You are joining a leg's guide tube to the bearing housing below it, in a motion platform. Datum: the leg's axis on the housing's upper face, Z up the tube.

- The housing has six M10 threads on a 190 mm circle, first at 15°.
- A bearing cap in the middle centres you by its rim, 151.9 mm across, up to Z 5. Above that it is 124 mm across, up to Z 17.
- The tube's lower end is ground to 129.46 mm outside, with a 124 mm bore. Its end face stands at Z 18, and it may be drilled to suit.
- Three air filters, M22 × 1.5, go in at Z 64, at 0°, 160° and 200°. A limit switch, M12 × 1, goes in at Z 41, at 180°.

If the leg runs away upward, the tube pulls with 30 kN; otherwise it leans on you sideways as the leg swings. Dusty hall, 30 a year.

A round part with true seats is turned; 6061 is enough and stays light. The flange is 212 mm across and 12 thick, with a 152 mm bore over the cap's rim.

The tube stands on a ledge bored 125 mm, just wide enough to pass the cap. To hold it upright I want two seats far apart and no fit between them. One land runs from Z 18 to 28, the other from Z 81 to the top at 104, both bored 129.5 mm. Between them the bore is relieved to 146 mm, where the filters and the switch come through. Lands and ledge are cut in one chucking.

Welding would soften and bend the tube. Retaining compound fills the 0.04 mm of play, and eight M10 dog-point screws at Z 92 back it up. At 30 kN each carries 3.75 kN, which is 214 MPa on a point 7 mm wide and 2.5 deep in the tube.

The body is 168 mm across. Spot faces seat the filters and the switch's nut.

The part in CadQuery (millimetres):

```python
"""Tube collar."""

from math import cos, hypot, radians, sin
import cadquery as cq

BREAK = 1  # lead-in chamfers
CLEAR = {4: 4.5, 5: 5.5, 6: 6.6, 8: 9, 10: 11, 12: 13.5}
THRUST_TOP = 336
TUBE_Z = 354
COLLAR_TOP = 440
LOWER_PORTS = 400
CAP_H = 16
SHIM_T = 1
CAP_Z = THRUST_TOP + SHIM_T
CAP_TOP = CAP_Z + CAP_H
COLLAR_D, FLANGE_D, FLANGE_T, COLLAR_ROOM, COLLAR_LEDGE, LEDGE_D = 168, 212, 12, 152, 5, 125
COLLAR_BOLTS = (190, 6, 15)
PORT_SPOT, SWITCH_SPOT_D, VENT_SPOT_D = 82, 23, 32  # spot faces round the collar's ports
TUBE_SEAT = 129.5
COLLAR_RELIEF = (146, 364, 417)
DOG_Z = 428
DOG_SCREW = (10, 20)
END_ANGLES = [22.5 + 45 * k for k in range(8)]
VENT_ANGLES = (0, 160, 200)
VENT_THREAD = (22, 1.5, 8)
TRIP = 24
LOWER_SWITCH = CAP_TOP + TRIP


def corners_cut(points):
    """A turned outline (diameter, z), with a chamfer at each point that has a third number."""
    out = []
    for k, (d, z, *cut) in enumerate(points):
        for near in (points[k - 1], points[(k + 1) % len(points)]) if cut else ():
            dr, dz = (near[0] - d) / 2, near[1] - z
            out.append((d + 2 * dr * cut[0] / hypot(dr, dz), z + dz * cut[0] / hypot(dr, dz)))
        out += [] if cut else [(d, z)]
    return out


def section(points):
    """Half the section of a turned piece, to revolve about Z."""
    return cq.Workplane("XZ").polyline([(d / 2, z) for d, z in corners_cut(points)]).close()


def radial(angle, r, z):
    """A place on a round piece, with its Z pointing outward."""
    c, s = cos(radians(angle)), sin(radians(angle))
    return cq.Workplane(cq.Plane(origin=(r * c, r * s, z), xDir=(0, 0, -1), normal=(c, s, 0)))


COLLAR_H, COLLAR_SEAT = COLLAR_TOP - THRUST_TOP, TUBE_Z - THRUST_TOP
RELIEF_SPAN = [z - THRUST_TOP for z in COLLAR_RELIEF[1:]]
COLLAR_TURNED = [(COLLAR_ROOM, 0, 0.5), (FLANGE_D, 0, BREAK), (FLANGE_D, FLANGE_T, BREAK), (COLLAR_D, FLANGE_T), (COLLAR_D, COLLAR_H, 4), (TUBE_SEAT, COLLAR_H, BREAK),
                 (TUBE_SEAT, RELIEF_SPAN[1]), (COLLAR_RELIEF[0], RELIEF_SPAN[1]), (COLLAR_RELIEF[0], RELIEF_SPAN[0]), (TUBE_SEAT, RELIEF_SPAN[0]), (TUBE_SEAT, COLLAR_SEAT),
                 (LEDGE_D, COLLAR_SEAT), (LEDGE_D, COLLAR_SEAT - COLLAR_LEDGE, BREAK), (COLLAR_ROOM, COLLAR_SEAT - COLLAR_LEDGE)]
COLLAR_PORTS = [(180, LOWER_SWITCH, 12, 1, SWITCH_SPOT_D), *[(angle, LOWER_PORTS, *VENT_THREAD[:2], VENT_SPOT_D) for angle in VENT_ANGLES]]

part = section(COLLAR_TURNED).revolve(360, (0, 0, 0), (0, 1, 0))

bolt_circle, bolt_count, bolt_first = COLLAR_BOLTS
part = part.cut(
    cq.Workplane("XY")
    .polarArray(bolt_circle / 2, bolt_first, 360, bolt_count)
    .circle(CLEAR[10] / 2)
    .extrude(FLANGE_T)
)

for angle, z, d, _, spot in COLLAR_PORTS:
    part = part.cut(radial(angle, PORT_SPOT, z - THRUST_TOP).circle(spot / 2).extrude(COLLAR_D / 8))
    part = part.cut(radial(angle, COLLAR_D * 3 / 8, z - THRUST_TOP).circle(d / 2).extrude(COLLAR_D / 4))

for angle in END_ANGLES:
    part = part.cut(radial(angle, COLLAR_D / 4, DOG_Z - THRUST_TOP).circle(DOG_SCREW[0] / 2).extrude(COLLAR_D / 2))

result = part
```
